The oil tank of a spark erosion machine is open at the rear and slides up and down round a fixed bath floor; this part is its inner wall. It stands on a floor plate whose opening is 1,100 mm wide and 742 mm deep, with 45 mm corner radii; depths count from two guide bars on which the wall's rear ends butt. A rubber bulb on the bath floor wipes its inner face. A rim closes the top 539 mm above the plate. Oil of 0.8 kg/L presses on it from 42 to 497 mm above the plate, and the right side has no ribs. Oil above 497 mm must spill into a chamber outside the left side, 4 to 375 mm from those bars, and at 200 L/min it must stay below the rim. We need 60 a year.

I make it from one strip of 4 mm stainless, laser cut flat and rolled at the two front corners to 45 mm inside. Stainless won't rust where the seal wears through the coating.

Thickness follows from the unribbed side. Taken as a strip standing on the floor plate, it bows about 8 mm at the top under the oil. At 2 mm it would bow eight times as far.

The overflow is two windows in the left side, each 175.5 mm wide and 36 mm high, with sills at 497 mm. Together they pass 1.84 x 0.351 x 0.030^1.5 = 0.0034 m³/s, or 200 L/min, with the oil 30 mm over the sill. That stays 6 mm below the windows' top. They lie 10 to 371 mm from the rear edge, inside the chamber. A 10 mm post between them and 6 mm of metal above keep the upper edge in one piece. Their corners have 8 mm radii.

The model, in build123d:

```python
"""Tank liner. The floor plate's top is at z = 448, the guide bars' front at y = -10 with y toward the rear, and the tank's middle at x = 0."""

from build123d import *

RIGHT = (1, 0, 0)
REAR = (0, 1, 0)
UP = (0, 0, 1)
CUT = Mode.SUBTRACT
SHEET = 2
RIB = 20
WALL_Y = 12  # front face of the machine's column, which stands behind the tank
TANK_REAR = -4
TANK_TOP = 989
TANK_BOTTOM = 436
BATH_HALF, BATH_FRONT, BATH_R, BATH_T = 550, -752, 45, 4
TANK_FLOOR = 12
KEEP_Y = (TANK_REAR - 6, WALL_Y - 2)
WEIR_Y, WEIR_Z = -385, (TANK_TOP - 44, TANK_TOP - 8)  # the overflow chamber's end and its windows: 200 L/min stand 30 over the sill


def rectangle(us, vs, radius=0):
    return [(us[0], vs[0], radius), (us[1], vs[0], radius), (us[1], vs[1], radius), (us[0], vs[1], radius)]


def profile(plane, *outlines):
    """A sketch of outlines whose corners are (u, v) or (u, v, radius)."""
    with BuildSketch(plane) as sketch:
        for outline in outlines:
            corners = [corner[:2] for corner in outline]
            turn = sum(a[0] * b[1] - a[1] * b[0] for a, b in zip(corners, corners[1:] + corners[:1]))
            Polygon(*(corners if turn > 0 else corners[::-1]), align=None)
            for u, v, radius in (corner for corner in outline if len(corner) > 2 and corner[2]):
                fillet(sketch.vertices().sort_by_distance((u, v, 0))[0], radius)
    return sketch.sketch


def prism(axis, span, *outlines, mode=Mode.ADD):
    """Outlines in (y, z), (x, z) or (x, y), extruded over the span along "x", "y" or "z"."""
    plane, way = {"x": (Plane.YZ, RIGHT), "y": (Plane.XZ, REAR), "z": (Plane.XY, UP)}[axis]
    plane = Plane(Vector(way) * min(span), plane.x_dir, plane.z_dir)
    extrude(profile(plane, *outlines), max(span) - min(span), dir=way, mode=mode)


def cells(span, count, rib=RIB):
    """A span divided into equal openings with ribs between them."""
    step = (span[1] - span[0] + rib) / count
    return [(span[0] + k * step, span[0] + (k + 1) * step - rib) for k in range(count)]


def bath_outline(grow, rear):
    """The three-sided outline of the oil bath, grown outward."""
    half, front, radius = BATH_HALF + grow, BATH_FRONT - grow, BATH_R + grow
    return [(-half, rear), (-half, front, radius), (half, front, radius), (half, rear)]


with BuildPart() as liner:
    prism("z", (TANK_BOTTOM + TANK_FLOOR, TANK_TOP - SHEET), bath_outline(BATH_T, KEEP_Y[0]) + bath_outline(0, KEEP_Y[0])[::-1])
    prism("x", (-BATH_HALF - BATH_T, -BATH_HALF), *[rectangle(ys, WEIR_Z, 8) for ys in cells((WEIR_Y + 4, KEEP_Y[0] - 10), 2, 10)], mode=CUT)  # weir

result = liner.part
```
